Design the fixed part of a drone's swept fin. Datum is the foot of the rudder's hinge line, which leans back 32.5° from vertical.

Fin and rudder together have a symmetrical section, 10% thick. At 6 mm below the datum it runs from 100 ahead to 157 behind. At 295 above, it runs from 95 to 273 behind. The rudder's nose reaches 7 mm ahead of the hinge and is 6 mm wide there; the rudder turns 25° either way.

A 12 mm tube, parallel to the hinge and 46 mm ahead of it, comes up from the fuselage to 200 mm along the hinge. It holds the fin. The foot sits in a fitted recess, with a servo's seat close behind. A separate tip plugs in on top with two 8 mm pegs, 12 long, at 123 and 151 behind.

Side load is about 35 N at mid-height. It flies in rain and sun. Twelve a year, and light, since it sits far aft.

Weight this far aft has to be balanced in the nose, so the fin is a shell and the tube does the bending. Printed PA12 gives the tapered, swept section in one piece without a mould.

The skin is 1 mm. A 1.5 mm web closes the rear, 8.5 mm ahead of the hinge, so the rudder's nose clears it by 1.5 mm when straight. As the rudder turns, the edges of its nose swing at a radius of 7.6 mm and still clear the web by 0.9 mm. Inside, a sleeve of 15 mm outside diameter surrounds the tube, and a 1 mm web ties it to both skins. The side load therefore reaches the tube along its whole length. The bore is 12.3 mm, for a glue line of 0.15 mm.

The foot is solid for 7 mm, where it is bonded in its recess, and notched at the rear for the servo's seat. With 6 mm, the notch would leave only 0.3 mm under the hollow at its front edge, too thin to print soundly; 7 mm leaves 1.3 mm there. The top is solid for 14 mm and takes the tip's pegs in 8.3 mm holes. These break through into the hollow, so loose powder can be emptied there.

CAD program (FreeCAD, mm):

```python
"""Fin. The origin lies 1145 ahead of the foot of the rudder's hinge line and 10 above it; x points forward, y left and z up."""

import math
import FreeCAD as App
import Part
from FreeCAD import Vector

GLUE = 0.15  # bond line
FIT = 2 * GLUE  # clearance of printed and laser-cut holes
THIN = 1.0  # tail and control surfaces
FIN = ((-16, -1045, -1302, 0, 0.10), (285, -1240, -1418, 0, 0.10))  # z, nose, tail, y, thickness
RUDDER_ROOT = Vector(-1145, 0, -10)
RUDDER_RAKE = 32.5
FIN_POST = (-104, 200)
FIN_POST_X = 46
FIN_POST_D = 12
FAR = 3000


def box(x0=-FAR, x1=FAR, y0=-FAR, y1=FAR, z0=-FAR, z1=FAR):
    return Part.makeBox(x1 - x0, y1 - y0, z1 - z0, Vector(x0, y0, z0))


def pin(d, z0, z1):
    """A round boss from z0 to z1 along its axis."""
    return Part.makeCylinder(d / 2, z1 - z0, Vector(0, 0, z0))


def placed(place, shape):
    return shape.transformed(place.toMatrix())


def foil(x, side, chord, thick):
    """Height of the upper (1) or lower (-1) surface at x behind the nose; the trailing edge is 1.2 thick."""
    u = abs(x) / chord
    half = 5 * thick * (0.2969 * math.sqrt(u) - 0.126 * u - 0.3516 * u ** 2 + 0.2843 * u ** 3 - 0.1036 * u ** 4)
    return side * (chord * half + 0.6 * u)


def contour(side, end, inset, chord, thick, count=9):
    """Points (x, y) of one surface from the nose back to x = end, inset under the skin."""
    points = [(-inset, 0)]
    for k in range(1, count + 1):
        x = end * (k / count) ** 2
        y = foil(x, side, chord, thick)
        rise = (foil(x - 0.01, side, chord, thick) - y) / 0.01
        slant = math.hypot(1, rise)
        if k < count:
            points.append((x - side * inset * rise / slant, y - side * inset / slant))
        else:
            points.append((x, y - side * inset * slant))
    return points


def hollow_end(chord, thick, wall):
    """How far back the room inside a section reaches."""
    return next(x for x in range(-int(chord), 0) if foil(x, 1, chord, thick) - foil(x, -1, chord, thick) > 2 * wall + 1.5)


def faired(rows, wall=0):
    """A fin through rows of (span, nose, tail, lift, thickness), or with a wall the room inside it."""
    wires = []
    for span, nose, tail, lift, thick in rows:
        chord = nose - tail
        end = hollow_end(chord, thick, wall) if wall else -chord
        outline = contour(1, end, wall, chord, thick)[::-1] + contour(-1, end, wall, chord, thick)[1:]
        points = [Vector(nose + x, lift + y, span) for x, y in outline]
        skin = Part.BSplineCurve()
        skin.interpolate(Points=points, Parameters=[float(k) for k in range(len(points))])
        wires.append(Part.Wire([skin.toShape(), Part.makeLine(points[-1], points[0])]))
    return Part.makeLoft(wires, True, True)


RUDDER = App.Placement(RUDDER_ROOT, App.Rotation(Vector(0, 1, 0), -RUDDER_RAKE))
FIN_SOCKET = RUDDER * App.Placement(Vector(FIN_POST_X, 0, 0), App.Rotation())
FIN_PEGS = ((-1268, 0), (-1296, 0))

fin = faired(FIN)
fin = fin.common(placed(RUDDER, box(x0=8.5)))
fin = fin.cut(placed(RUDDER, box(x1=12, z1=-8)))  # clears the rudder servo's seat

room = faired(FIN, wall=THIN)
room = room.common(placed(RUDDER, box(x0=10)))
room = room.common(box(z0=FIN[0][0] + 7, z1=FIN[1][0] - 14))  # the floor stays 1.3 thick over the notch
sleeve = pin(FIN_POST_D + 3, -60, FIN_POST[1])
sleeve.rotate(Vector(0, 0, 0), Vector(0, 0, 1), 90)  # puts the seam inside the web
room = room.cut(placed(FIN_SOCKET, sleeve))
room = room.cut(placed(FIN_SOCKET, box(-THIN / 2, THIN / 2, z1=FIN_POST[1])))
fin = fin.cut(room)

fin = fin.cut(placed(FIN_SOCKET, pin(FIN_POST_D + FIT, -60, FIN_POST[1] + 1)))
for x, y in FIN_PEGS:
    fin = fin.cut(pin(8 + FIT, -16, 1).translated(Vector(x, y, FIN[1][0])))

result = fin.removeSplitter()
Part.show(result)
```
